- Shuts the opening in the back of a robot's base and holds every connector there.
- Datum: middle of the base's underside; y to the left seen from outside, z up.
- Base: flat back 98 mm wide, free from z 16 up to 166. Its opening spans y ±34, z 30 to 137. M4 threads at y ±39, z 26 and 140.
- Two M23 sockets, power and signal, at (-16, 54) and (16, 54).
- M12 user socket at (-21, 82); M12 air unions at (0, 82) and (21, 82).
- Protective earth, M5, at (0, 36). It must stay conductive.
- Inside: a 62 x 40 mm circuit board on four M3 standoffs, at (±26, 99) and (±26, 129).
- Plugs are pushed in and pulled by hand. Indoors; 40 needed yearly.

Everything here is a hole in a flat sheet, so the plate is laser-cut from 2 mm galvanised steel and tumbled to take the sharpness off its edges. Zinc needs no paint, and the earth lug and the metal connectors touch bare metal.

The plate measures 96 x 134 mm, from z 16 to 150. It laps the opening by at least 13 mm on every side, which leaves room for its four 4.5 mm screw holes, and it stays within the base's 98 mm.

Steel also suits the pressed-in parts: a clinch nut for the earth screw in a 6.4 mm hole, and four standoffs in 4.2 mm holes. The M23 sockets get 23.3 mm holes. Their centres are 32 mm apart, so 8.7 mm of sheet stays between them to bear the push and pull of the plugs. The M12 parts get 12.2 mm.

CAD program (CadQuery, mm):

```python
"""Connector plate. y and z run from the middle of the base's underside; x = 0 is the base's back face, and the plate lies outside it, toward -x."""

import cadquery as cq

CLEARANCE = {3: 3.4, 4: 4.5, 5: 5.5, 6: 6.6, 8: 9}  # ISO 273 medium


def grid(us, vs):
    return [(u, v) for u in us for v in vs]


def pair(half, middle=0):
    return (middle - half, middle + half)


CLINCH = {3: (4.2, 6.3, 1.5), 4: (5.4, 7.9, 2), 5: (6.4, 8.7, 2), 6: (8.7, 11, 4)}  # shank, body, height
STANDOFF = {3: 4.2, 5: 7.1}


def shifted(spots, by):
    return [(u + by[0], v + by[1]) for u, v in spots]


BASE_HALF = 49
PLATE_T = 2
REAR_PLATE_Z = (16, 150)
REAR_SCREWS = grid(pair(39), (26, 140))
POWER_SOCKET, SIGNAL_SOCKET, BASE_USER_AT, BASE_UNIONS, BASE_EARTH_AT = (-16, 54), (16, 54), (-21, 82), grid((0, 21), [82]), (0, 36)
BATTERY_BOARD_Z = 114
BATTERY_BOARD_HOLES = grid(pair(26), pair(15))


def holes(diameter, spots):
    """Cutters through the plate, at (y, z) spots."""
    return cq.Workplane("YZ", origin=(-PLATE_T, 0, 0)).pushPoints(spots).circle(diameter / 2).extrude(PLATE_T)


result = (
    cq.Workplane("YZ", origin=(-PLATE_T, 0, sum(REAR_PLATE_Z) / 2))
    .rect(2 * (BASE_HALF - 1), REAR_PLATE_Z[1] - REAR_PLATE_Z[0])
    .extrude(PLATE_T)
    .edges("|X")
    .fillet(3)
    .cut(holes(CLEARANCE[4], REAR_SCREWS))
    .cut(holes(23.3, [POWER_SOCKET, SIGNAL_SOCKET]))
    .cut(holes(12.2, BASE_UNIONS + [BASE_USER_AT]))
    .cut(holes(CLINCH[5][0], [BASE_EARTH_AT]))
    .cut(holes(STANDOFF[3], shifted(BATTERY_BOARD_HOLES, (0, BATTERY_BOARD_Z))))
)
```
